High on each side wall of a gel imager's dark chamber, a coloured lamp shines down on the middle of a glass plate 88 mm above the bench and 165.5 mm from the wall. The part wanted, 1,200 a year, holds that lamp: a board of 132 x 30 x 1.6 mm under a filter block 106 x 30 x 6 mm, with shared screw holes 96 mm apart, together under 50 g. M3 threads in the wall lie 80 mm apart at 297 mm above the bench, their screws driven from inside the chamber, and a filter wheel turns overhead, down to 338 mm near its rim.

One fold does the job, because the lamp weighs under half a newton. An 18 mm flange lies on the wall, and from its top edge at 308 mm a face 42 mm wide rises into the chamber at 32° to the horizontal.

That angle comes from the aim. The face's middle is 19 mm from the wall and 319 mm up, so its axis lands 231 x tan 32° = 144 mm further in, at 163 mm, within 3 mm of the glass's middle. The upper edge reaches 331 mm, which clears the wheel by about 7 mm.

The wall screws sit 11 mm below the fold. Their heads then clear the filter block by about 4 mm, and a driver reaches them with the lamp in place.

The bracket is 132 mm long, like the board, in 1.5 mm DC01 steel, laser cut, bent and powder coated black so that it reflects little. Clinch nuts in 4.2 mm holes take the lamp's screws from the front.

The part in CadQuery (millimetres):

```python
"""Lamp bracket."""

from math import cos, radians, sin, tan
import cadquery as cq

SIDES = (-1, 1)
M3_CLEAR = 3.4
CLINCH_M3 = 4.2
T = 1.5
BRACKET_Z, BRACKET_FACE, BRACKET_TILT = 308, 42, radians(32)  # the colour lamps look at the middle of the glass
BRACKET = [(T / 2, BRACKET_Z - 18), (T / 2, BRACKET_Z), (T / 2 + BRACKET_FACE * cos(BRACKET_TILT), BRACKET_Z + BRACKET_FACE * sin(BRACKET_TILT))]
COLOUR_BOARD = (132, 30)
COLOUR_PITCH = 96

(_, foot_z), (bend_y, bend_z), (tip_y, tip_z) = BRACKET
miter = T / 2 * tan((radians(90) - BRACKET_TILT) / 2)
dy, dz = T / 2 * sin(BRACKET_TILT), T / 2 * cos(BRACKET_TILT)

# Sheet bent at an inner radius of one thickness
part = (
    cq.Workplane("YZ")
    .polyline([
        (0, foot_z),
        (0, bend_z + miter),
        (tip_y - dy, tip_z + dz),
        (tip_y + dy, tip_z - dz),
        (T, bend_z - miter),
        (T, foot_z),
    ])
    .close()
    .extrude(COLOUR_BOARD[0] / 2, both=True)
    .edges("|X").edges(cq.selectors.NearestToPointSelector((0, 0, bend_z + miter)))
    .fillet(2 * T)
    .edges("|X").edges(cq.selectors.NearestToPointSelector((0, T, bend_z - miter)))
    .fillet(T)
)

# The middle of the sloping face
lamp_face = cq.Plane(
    origin=(0, (bend_y + tip_y) / 2, (bend_z + tip_z) / 2),
    xDir=(1, 0, 0),
    normal=(0, sin(BRACKET_TILT), -cos(BRACKET_TILT)),
)
colour_holes = (
    cq.Workplane(lamp_face)
    .pushPoints([(s * COLOUR_PITCH / 2, 0) for s in SIDES])
    .circle(CLINCH_M3 / 2)
    .extrude(T, both=True)
)
bracket_screws = (
    cq.Workplane("XZ", origin=(0, 0, BRACKET_Z - 11))
    .pushPoints([(s * 40, 0) for s in SIDES])
    .circle(M3_CLEAR / 2)
    .extrude(-T)
)

result = part.cut(colour_holes).cut(bracket_screws)
```
